A small drip tray on the back of an autosampler carries a 500 ml bottle of wash solvent. This part closes the tray's inner end and hangs it on the rear panel.

Positions are in mm: x rearward from the instrument's front, y left from its middle, z up from the bench.
- Rear panel: flat outer face at x 480, with M3 threads at y −135/−51, z 155/193.
- Tray: a folded steel channel that butts against this part. Outside y −145 to −41, underside z 164, wall tops z 184. It reaches back to x 573.
- The joint to the tray's floor and walls must hold spilled water, methanol, ethanol or acetonitrile.
- Worst load: 100 N downward at x 561, as when someone leans on the tray.
- The screws must be reachable from behind with the tray in place.
- The tray is visible and is wiped with ethanol.
- 200 are needed a year.

The tray hangs out like a bracket, so the plate has to turn its load into a pull on the upper screws. With 100 N at 81 mm from the panel the moment is 8,100 N mm. The plate tips about its lower edge, 44 mm below the upper screws, so each of the two pulls 8,100/44/2 = 92 N, which an M3 screw bears easily.

The plate is a flat laser-cut piece of 2 mm DC01, 104 x 50 mm. It is as wide as the tray, so both side walls land on it and can be welded tight along with the floor. At 2 mm it resists bending 1.8 times as well as 1.5 mm sheet, (2/1.5)².

It stands 15 mm above and below the tray. That puts the four 3.4 mm holes outside the basin, where they cannot leak, and 9 mm from floor or wall top, so a screwdriver passes along the tray. The corners are rounded to 3 mm. Powder coat follows after welding and covers the seams.

CAD program (OpenSCAD, mm):

```openscad
// Tray plate.

$fn = 96;

THICK = 2;
DEPTH = 480;
M3_HOLE = 3.4;
TRAY_W = 104;
TRAY_H = 20;
TRAY_Y = -93;
TRAY_Z = 164;

TRAY_SCREWS = [for (y = [-42, 42], z = [-9, TRAY_H + 9]) [TRAY_Y + y, TRAY_Z + z]];

module rounded_rectangle(w, h, r) {
    offset(r = r)
        square([w - 2 * r, h - 2 * r], center = true);
}

module drills(places, d) {
    for (place = places)
        translate(place)
            circle(d = d);
}

module plate() {
    translate([DEPTH, 0, 0])
        rotate([90, 0, 90])
            linear_extrude(height = THICK)
                difference() {
                    translate([TRAY_Y, TRAY_Z + TRAY_H / 2])
                        rounded_rectangle(TRAY_W, TRAY_H + 30, 3);
                    drills(TRAY_SCREWS, M3_HOLE);
                }
}

plate();
```
